We need the left-hand ledge of a small tug's chassis. It carries the body shell, the electrical rack and the radiator beside the rail, and screens the battery from the front tyre.

Measure outward from the rail's outer face and back from its front end. The rail is 80 high; the ledge's top lies 100 above the rail's top. A rear plate closes the chassis at 1771.

- Shell: M10 at 148 out; 170, 1050 and 1430 back; 60 kg
- Rack: M8 at 48 out; 100 and 520 back; 20 kg
- Radiator: M8 at 35 out; 1492 and 1528 back; 8 kg
- Cable grommets for 66 mm holes: 75 out; 730 and 1250 back
- Battery: 51 to 341 back, down to 90 below the rail
- Front axle beam: passes under the rail from 475 back
- Steered tyre: needs the space beyond 130 out, from 609 to 790 back

Allow threefold jolts. Road spray. 100 a year.

A ledge and a screen that meet along the rail make one folded angle. I cut it by laser from 4 mm S355 and fold it once, with a 6 mm inside radius. The upright leg lies on the rail's outer face and is welded there; the deck reaches 160 mm outward.

At threefold jolts, shell, rack and radiator bend the deck with about 300 N m. The shell's long sill spreads its share, so over the full 1771 mm the root sees roughly 63 MPa.

Behind the front axle the upright is 135 mm deep, which laps the rail by 35 mm for the weld. Ahead of the axle it drops to 235 mm below the rail and covers the battery's side below the rail. It rises again before the axle beam.

A notch 30 mm deep and 181 long in the outer edge clears the tyre at full lock. Its 20 mm corner radii avoid a sharp start for cracks.

CAD program (build123d, mm):

```python
"""Left wing: the ledge and its screen.
x runs outward, y back and z up. The rail's outer face is at x = 270, its front end at y = 130 and its top at z = -85."""

import math
from build123d import *

REAR_AXLE = (1782, -313)
RAIL_X = 240
RAIL_W = 60
RAIL_FRONT = 130
HANGER_GAP = 238
WING_T, WING_TOP, WING_OUT, WING_LOW = 4, 15, 430, -120
SKIN_X = 433
TYRE_RELIEF = (739, 920)
TUBE = 30
SILL_BOLT_U = (300, 1180, 1560)
RADIATOR_U = 1640
RACK_U = (200, 680)
WING_PORT_D = 66


def grid(dx, dy, about=(0, 0)):
    return [(about[0] + i * dx / 2, about[1] + j * dy / 2) for i in (1, -1) for j in (-1, 1)]


def drill(plane, points, d, depth):
    """Holes into the open part, down from a plane."""
    with BuildSketch(plane) as sketch:
        with Locations(*points):
            Circle(d / 2)
    extrude(sketch.sketch, amount=-depth, mode=Mode.SUBTRACT)


def window(plane, at, w, h, r, depth):
    with BuildSketch(plane) as sketch:
        with Locations(at):
            RectangleRounded(w, h, r)
    extrude(sketch.sketch, amount=-depth, mode=Mode.SUBTRACT)


def folded(facets, t, r, toward):
    """Sheet of thickness t, folded with inside radius r where two facets share an edge.
    The facets are corners on one face of the sheet; the metal lies on the side of the first that `toward` points to."""
    facets = [[Vector(p) for p in f] for f in facets]
    normal = lambda f: sum(((a - f[0]).cross(b - f[0]) for a, b in zip(f[1:], f[2:])), Vector()).normalized()
    spot = lambda f, p: next((k for k, q in enumerate(f) if (q - p).length < 1e-6), None)
    if normal(facets[0]).dot(Vector(toward)) < 0:
        facets[0].reverse()
    folds = []
    for j, f in enumerate(facets[1:], 1):
        i, a, b = next((i, a, b) for i, g in enumerate(facets[:j]) for a, b in zip(g, g[1:] + g[:1]) if None not in (spot(f, a), spot(f, b)))
        if (spot(f, a) + 1) % len(f) == spot(f, b):
            f.reverse()
        folds.append((i, j, a, b))
    trimmed, zones = [list(f) for f in facets], []
    for i, j, a, b in folds:
        along, n, m = (b - a).normalized(), normal(facets[i]), normal(facets[j])
        turn = math.atan2(n.cross(m).dot(along), n.dot(m))
        radius = r if turn > 0 else r + t
        back, spans = radius * math.tan(abs(turn) / 2), []
        for k in (i, j):
            f, span = facets[k], []
            for p, q in ((a, b), (b, a)):
                at = spot(f, p)
                edge = f[(2 * at - spot(f, q)) % len(f)] - p
                trimmed[k][at] = p + edge * (back / edge.cross(along).length)
                span.append((trimmed[k][at] - a).dot(along))
            spans.append(span)
        start, end = max(s[0] for s in spans), min(s[1] for s in spans)
        root = a + n.cross(along) * back
        wall = Face(Wire.make_polygon([root + along * start, root + along * end, root + along * end + n * t, root + along * start + n * t]))
        axis = Axis(root - n * math.copysign(radius, turn), along * math.copysign(1, turn))
        zones.append(Solid.revolve(wall, math.degrees(abs(turn)), axis))
    flats = [Solid.extrude(Face(Wire.make_polygon(f)), normal(g) * t) for f, g in zip(trimmed, facets)]
    return flats[0].fuse(*zones, *flats[1:], tol=1e-4)


def level(w):
    return Plane.XY.offset(w)


RAIL_OUT = RAIL_X + RAIL_W / 2
REAR_PLATE_U = REAR_AXLE[0] + HANGER_GAP / 2
TUBE_X = SKIN_X - TUBE / 2
RACK_BOLTS = grid(636, 420, (0, sum(RACK_U) / 2))
RADIATOR_SCREWS = grid(610, 36)
FRONT_CABLE_HOLE = (345, 860)
REAR_CABLE_HOLE = (345, 1380)


def shifted(points, by):
    return [(x + by[0], y + by[1]) for x, y in points]


x, front, rear = RAIL_OUT, RAIL_FRONT, REAR_PLATE_U
deck = [(x, front, WING_TOP), (WING_OUT, front, WING_TOP), (WING_OUT, rear, WING_TOP), (x, rear, WING_TOP)]
wall = [(x, u, w) for u, w in ((front, WING_TOP), (rear, WING_TOP), (rear, WING_LOW), (560, WING_LOW), (500, -300), (430, -400), (250, -400), (front, -200))]
with BuildPart() as part:
    add(folded([deck, wall], WING_T, 6, (0, 0, -1)))
    top = level(WING_TOP)
    drill(top, [(TUBE_X, u) for u in SILL_BOLT_U], 11, WING_T)
    drill(top, [p for p in RACK_BOLTS + shifted(RADIATOR_SCREWS, (0, RADIATOR_U)) if p[0] > 0], 9, WING_T)
    drill(top, [FRONT_CABLE_HOLE, REAR_CABLE_HOLE], WING_PORT_D, WING_T)
    window(top, (WING_OUT, sum(TYRE_RELIEF) / 2), 2 * TUBE, TYRE_RELIEF[1] - TYRE_RELIEF[0], 20, WING_T)

result = part.part
```
